A plastic piston pushes this wedge 2.5 mm forward between two rollers, which spread and so close a gripper's jaws. Measure from the piston's front face, at rest. The piston offers a 4 mm hole, 9 mm deep, on the axis. A 6 mm plastic guide lies from 2.5 to 6.1 mm ahead, and two ledges 5 mm apart, square to the rollers' axes, end 7 mm ahead. The rollers are hard steel, 5.5 mm across and 2.85 mm wide. Their axes start 10.58 mm ahead and 3.0 mm off centre, and must end 10.62 mm ahead and 4.43 mm off centre. The push reaches 83 N, and springs must be able to drive the wedge back. Expect greased running at 4 cycles a second for millions of cycles; 2,000 wedges a year.

Moving each roller 1.43 mm outward over a stroke of 2.5 mm asks for ramps at 30° to the axis. That is far too blunt to lock, so springs can push it back.

Each roller presses with 83 / (2 × sin 30°) = 83 N on a line about 2.45 mm long, near 670 MPa. The ramps must be hard and the core tough, hence 16MnCr5, turned, milled, case-hardened on the head and ground. The shank is left soft.

The head is 9.7 mm long and ends in a ridge about 0.7 mm wide, so at rest the rollers already touch the ramps 0.5 mm from its end. Its body is 5.97 mm, with 0.03 mm of play in the guide. Flats 4.85 mm apart run between the ledges and keep the ridge parallel to the rollers.

The shank is 4.04 mm across and 8 mm long, for a light press. A 4.1 mm barb with a groove on each side lets the plastic close in behind it.

CAD program (FreeCAD, mm):

```python
"""Wedge. Its shoulder, at z = 0, sits on the piston's front face; the head points ahead, to -Z, and the shank to +Z."""

import FreeCAD as App
import Part
from FreeCAD import Vector
from math import cos, radians, sin, tan

OPEN_ANGLE = 18.5 / 2
PIVOT_X = 3.5
PIVOT_Z = 2.5  # the jaw's pivot, behind the rim of the gripper's housing
JAW_IN = 3
JAW_REACH = 15.9
TAIL_X, TAIL_Z = 0.7, 7.4  # the roller's centre
ROLLER_D = 5.5
GUIDE_D = 6
GUIDE_AF = 5
BRIDGE_TOP = 18
STROKE = 2.5
PISTON_Z = BRIDGE_TOP + STROKE
SHANK_HOLE_D = 4
RAMP_ANGLE = 30
GUIDE_PLAY, FLATS_PLAY = 0.03, 0.15
WEDGE_D, WEDGE_AF = GUIDE_D - GUIDE_PLAY, GUIDE_AF - FLATS_PLAY
WEDGE_L = 9.7
SHANK_D, SHANK_L = SHANK_HOLE_D + 0.04, 8  # pressed into the piston; its plain seat is one diameter long
BARB_D, BARB_LAND, BARB_L = SHANK_HOLE_D + 0.1, 0.3, 1  # the acetal closes into the groove on each side of it
SHANK_LEAD_L, SHANK_LEAD_ANGLE = 0.8, 25
RELIEF_D, RELIEF_W = 3.7, 1
RIM = JAW_REACH * cos(radians(OPEN_ANGLE)) + JAW_IN * sin(radians(OPEN_ANGLE)) - PIVOT_Z  # height of that rim above the open jaws' tips
RIGHT_JAW = App.Placement(Vector(PIVOT_X, 0, RIM + PIVOT_Z), App.Rotation(Vector(0, 1, 0), -OPEN_ANGLE))
ROLLER_AT = RIGHT_JAW.multVec(Vector(TAIL_X, 0, TAIL_Z))
RAMP_APEX = RIM + PISTON_Z - ROLLER_AT.z + ROLLER_AT.x / tan(radians(RAMP_ANGLE)) - ROLLER_D / 2 / sin(radians(RAMP_ANGLE))


def slope(angle):
    return tan(radians(angle))


body, shank, relief, pilot = WEDGE_D / 2, SHANK_D / 2, RELIEF_D / 2, 2 * RELIEF_W + BARB_L
barb = [(relief, RELIEF_W), (BARB_D / 2, RELIEF_W), (BARB_D / 2, RELIEF_W + BARB_LAND), (relief, RELIEF_W + BARB_L)]
profile = [(0, -WEDGE_L), (body, -WEDGE_L), (body, 0), (relief, 0), *barb, (relief, pilot), (shank, pilot),
           (shank, SHANK_L - SHANK_LEAD_L), (shank - SHANK_LEAD_L * slope(SHANK_LEAD_ANGLE), SHANK_L), (0, SHANK_L), (0, -WEDGE_L)]
wedge = Part.Face(Part.makePolygon([Vector(0, r, z) for r, z in profile])).revolve(Vector(0, 0, 0), Vector(0, 0, 1), 360)

# Guide flats
flat = Part.makeBox(WEDGE_D, WEDGE_D, WEDGE_L, Vector(-WEDGE_D / 2, WEDGE_AF / 2, -WEDGE_L))
wedge = wedge.cut(flat).cut(flat.mirror(Vector(0, 0, 0), Vector(0, 1, 0)))

# Ramps
spread = RAMP_APEX * slope(RAMP_ANGLE)
triangle = Part.makePolygon([Vector(0, -body, -RAMP_APEX), Vector(spread, -body, -RAMP_APEX),
                             Vector(spread, -body, 0), Vector(0, -body, -RAMP_APEX)])
ramp = Part.Face(triangle).extrude(Vector(0, 2 * body, 0))
wedge = wedge.cut(ramp).cut(ramp.mirror(Vector(0, 0, 0), Vector(1, 0, 0)))

result = wedge
Part.show(result)
```
